Upper half of a C13 connector's body, 200,000 a year. It closes on a matching lower half at z = 0, for good and without screws.

From the front face of the connector's boss (x = 0) and its axis, z up:

- Boss: 23 x 15.8 mm, upper corners bevelled 5 mm, leaving the body at x = 18.4. Its flange, 16 mm wide and up to z = 8.95, lies at x = 20 to 25.6 and must not move.
- Release slider: tongue 8 mm wide up to z = 6.4; cross bar from x = 27.5. Its side tabs, z ±3, x = 21.5 to 29.8, stand out to y ±15.6 and travel 3 mm back to a stop. Behind each tab a shutter runs on to x = 32.8, its outer face tapering from y ±11.35 to ±10.35, and closes the slot that the travel needs.
- Spring trough: 5.3 mm wide, z = 6.2, to x = 41.
- Cores: three of 2.8 mm leave the boss side by side at z = 0, out to y ±8.4. A shelf over them, 16.4 mm wide and up to z = 2.9, runs from the boss to x = 33.1.
- Cable boot, of soft PVC with a plasticiser that doesn't migrate into the shell: neck 13.2 x 7 mm from x = 43; flange 17.6 x 16.4 mm at x = 48 to 51.3; tail 14 mm thick.

A cord pull of 100 N runs from boot flange to boss flange. The hand grips here. Stay within 35 x 27 mm. V0.

The shell is a rigid link between two flanges, so it is moulded in PC-ABS V0, which is tough and welds well. It relies on the boot's non-migrating plasticiser, as common ones can crack PC-ABS. Walls are 1.5 mm thick, and every opening runs out to the seam, so a two-part mould is enough.

The front wall holds the boss's flange from ahead, and a 1.3 mm rib from x = 25.65 holds it from behind. The rib is cut through for the slider's tongue, and between its two posts it stands 3.3 mm off the seam, clear of the shelf and the cores. At the rear a 1.1 mm bulkhead and the end wall trap the boot's flange. The exit is 14.6 x 14.2 mm, so the flange overlaps it by 1.5 mm at the sides and 1.1 mm above.

Two 1.6 mm pegs locate the halves. An energy director along the seam, and on two posts of the rib, melts into a bead 0.8 x 0.2 mm in the ultrasonic weld. The program draws the bead; the mould must be cut for the director, 0.6 mm wide at its root and 0.5 mm high.

The body is 27 mm wide at the tabs and narrows to 18 mm behind, where fingers close. Twelve grooves, 0.3 mm deep, give grip.

The part in CadQuery (millimetres):

```python
"""Upper shell, drawn as welded: its energy director, moulded 0.6 wide at the root and 0.5 high, has melted into the bead."""

import math
import cadquery as cq

DRAFT, LEAN, PLAY = 0.5, 1, 0.1
NOSE_W, NOSE_H, NOSE_BEVEL, NOSE_R = 23, 15.8, 5, 2
NOSE_L = 25.6
FRAME_END = NOSE_L
FRAME_H = 6.4
STROKE = 3
TAB_X = 21.5
TAB_END = 29.8
TAB_LOW = 13.4
TAB_H = 6
TONGUE_W = 8
BAR_X = 27.5
GRIP_ROWS = [(18.4, 13.3, 10.5, 4.5), (24, 13.5, 10.5, 4.5), (29.5, 13.5, 10.5, 4.5), (35, 12.7, 10.3, 4.5), (39.5, 11, 9.6, 4.2), (44, 9, 8.5, 3.5)]
COLLAR_ROWS = [GRIP_ROWS[-1], (47.5, 10.7, 10, 2.5), (53, 10.7, 10, 2.5)]
SHELL_X, SHELL_END, SHELL_H, SHELL_EDGE = GRIP_ROWS[0][0], COLLAR_ROWS[-1][0], GRIP_ROWS[0][2], 0.7
GRIP_X, GRIP_PITCH, GRIP_COUNT, GRIP_WIDE, GRIP_NARROW, MARK_DEPTH = 25, 1.1, 12, 12.4, 8.6, 0.3
PANEL_X, PANEL_L, PANEL_W, PANEL_R = 22, 4.4, 13, 0.6
EXIT_W, EXIT_H, EXIT_R = 14.6, 14.2, 3
SHELL_WALL, RIB_T, STOP_X, STOP_T, STOP_Z, POST_Y, POST_W = 1.5, 1.1, NOSE_L + PLAY / 2, 1.3, 3.3, 9.6, 2
PEG_D, PEG_H, BOSS_D, PEG_X, PEG_Y = 1.6, 2.5, 3.6, 39, 8.3
BEAD_W, BEAD_H = 0.8, 0.2  # the energy director's melt, which fills a groove in the lower shell
BOOT_ROOT = SHELL_END - SHELL_WALL - 2 * PLAY
BOOT_X = 48
ANCHOR_R = 1.5
NECK_X = 43
NECK_W = 13.2
NECK_H = 7


def mirrored(half):
    return [*half, *[(-y, z) for y, z in reversed(half)]]


def outline(x, half, r):
    """A mirrored outline across the axis, rounded at its corners away from z = 0."""
    face = cq.Face.makeFromWires(cq.Wire.makePolygon([cq.Vector(x, y, z) for y, z in mirrored(half)], close=True))
    return face.fillet2D(r, [v for v in face.Vertices() if abs(v.Z) > PLAY]).outerWire()


def keyed(x, w, h, bevel, r, lean=0):
    """The IEC outline across the axis, bevelled on the earth side; its sides may lean in from z = 0."""
    slope = math.tan(math.radians(lean))
    half = [(w / 2 - slope * h / 2, -h / 2), (w / 2, 0), (w / 2 - slope * (h / 2 - bevel), h / 2 - bevel), (w / 2 - bevel, h / 2)]
    return outline(x, half, r)


def block(x0, x1, w, z0, z1, y=0, draft=DRAFT):
    """A block that has its sizes at z0 and narrows toward z1."""
    return cq.Workplane("XY", origin=((x0 + x1) / 2, y, z0)).rect(x1 - x0, w).extrude(z1 - z0, taper=draft)


def rounded_block(x0, x1, w, h, r):
    """A block about the axis that narrows up and down from z = 0."""
    half = block(x0, x1, w, 0, h / 2).faces(">Z").edges("|X").fillet(r)
    return half.union(half.mirror("XY"))


def shell_section(x, w, h, r, wall):
    w, h = w - wall, h - wall
    return outline(x, [(w, 0), (w - h * math.tan(math.radians(LEAN)), h)], r - wall)


def shell_form(wall=0):
    """Half of the connector's body, or what lies a wall's thickness inside it."""
    grip = cq.Solid.makeLoft([shell_section(*row, wall) for row in GRIP_ROWS])
    collar = cq.Solid.makeLoft([shell_section(*row, wall) for row in COLLAR_ROWS], True)
    form = (
        cq.Workplane(obj=grip)
        .union(cq.Workplane(obj=collar))
        .intersect(block(SHELL_X + wall + PLAY / 5, SHELL_END - wall - PLAY / 5, 2 * NOSE_W, 0, NOSE_H))
    )
    if not wall:
        form = form.faces("<X or >X").edges().filter(lambda e: e.Center().z > PLAY).fillet(SHELL_EDGE)
    return form


def shell_openings():
    """Openings for nose, tabs and boot."""
    nose = keyed(SHELL_X - 1, NOSE_W + 2 * PLAY, NOSE_H + PLAY, NOSE_BEVEL, NOSE_R, DRAFT)
    openings = cq.Workplane(obj=cq.Solid.extrudeLinear(nose, [], cq.Vector(1 + SHELL_WALL + 2 * PLAY, 0, 0)))
    for y in (TAB_LOW, -TAB_LOW):
        openings = openings.union(
            block(TAB_X - 3 * PLAY, TAB_END + STROKE, 2 * (TAB_LOW - POST_Y) - POST_W, 0, TAB_H / 2 + 2 * PLAY, y)
        )
    return openings.union(rounded_block(BOOT_ROOT, SHELL_END + 1, EXIT_W, EXIT_H, EXIT_R))


def weld_line(root, tip, height):
    """A ridge or groove, so wide at its root and its tip, along the seam and across both posts; it stops short of the ends and the tabs."""
    section, short = mirrored([(root / 2, 0), (tip / 2, height)]), 3 * PLAY
    wires = [
        cq.Wire.makePolygon([cq.Vector(x, w - SHELL_WALL / 2 + y, z) for y, z in section], close=True)
        for x, w, *_ in GRIP_ROWS + COLLAR_ROWS[1:]
    ]
    runs = block(SHELL_X + short, TAB_X - 2 * short, 2 * NOSE_W, -1, 1, draft=0).union(
        block(TAB_END + STROKE + short, SHELL_END - SHELL_EDGE, 2 * NOSE_W, -1, 1, draft=0)
    )
    post = (
        cq.Workplane("XZ", origin=(0, POST_Y, 0))
        .polyline([(STOP_X + STOP_T / 2 + x, z) for x, z in section])
        .close()
        .extrude(POST_W / 2, both=True)
    )
    line = cq.Workplane(obj=cq.Solid.makeLoft(wires, True)).intersect(runs).union(post)
    return line.union(line.mirror("XZ"))


pegs = [(PEG_X, PEG_Y), (PEG_X, -PEG_Y)]
body = shell_form()

stop = block(STOP_X, STOP_X + STOP_T, 2 * NOSE_W, 0, SHELL_H, draft=-DRAFT)  # holds the nose's flange to the front wall, without play
stop = stop.cut(block(FRAME_END - 1, BAR_X, 2 * POST_Y - POST_W, 0, STOP_Z))  # a post at each end reaches the seam
bulkhead = block(BOOT_X - PLAY - RIB_T, BOOT_X - PLAY, NOSE_W, 0, SHELL_H, draft=-DRAFT)
bulkhead = bulkhead.cut(rounded_block(NECK_X, BOOT_ROOT, NECK_W + PLAY, NECK_H + PLAY, ANCHOR_R))
bosses = (  # bosses, run into the wall
    cq.Workplane("XY")
    .pushPoints([(x, y + math.copysign(BOSS_D / 2, y)) for x, y in pegs])
    .slot2D(2 * BOSS_D, BOSS_D, 90)
    .extrude(SHELL_H, taper=-DRAFT)
)
room = (
    shell_form(SHELL_WALL)
    .cut(stop)
    .union(block(FRAME_END - 1, BAR_X, TONGUE_W + 4 * PLAY, 0, FRAME_H + 2 * PLAY))  # the slider runs through it
    .cut(bulkhead)
    .cut(bosses)
)

# grip grooves and rating panel
grooves = cq.Workplane("XY", origin=(0, 0, SHELL_H - 1))
for k in range(GRIP_COUNT):
    grooves = grooves.moveTo(GRIP_X + k * GRIP_PITCH, 0).rect(
        GRIP_PITCH / 2, GRIP_WIDE + (GRIP_NARROW - GRIP_WIDE) * k / (GRIP_COUNT - 1)
    )
panel = (
    cq.Workplane("XY", origin=(PANEL_X, 0, SHELL_H - 1))
    .rect(PANEL_L, PANEL_W)
    .extrude(2)
    .edges("|Z")
    .fillet(PANEL_R)
)
marks = grooves.extrude(2).union(panel).cut(body.translate((0, 0, -MARK_DEPTH)))

result = (
    body.cut(room)
    .cut(marks)
    .cut(shell_openings())
    .union(cq.Workplane("XY").pushPoints(pegs).circle(PEG_D / 2).extrude(-PEG_H))  # pegs on the upper shell find holes in the lower
    .union(weld_line(BEAD_W, BEAD_W, -BEAD_H))
)
```
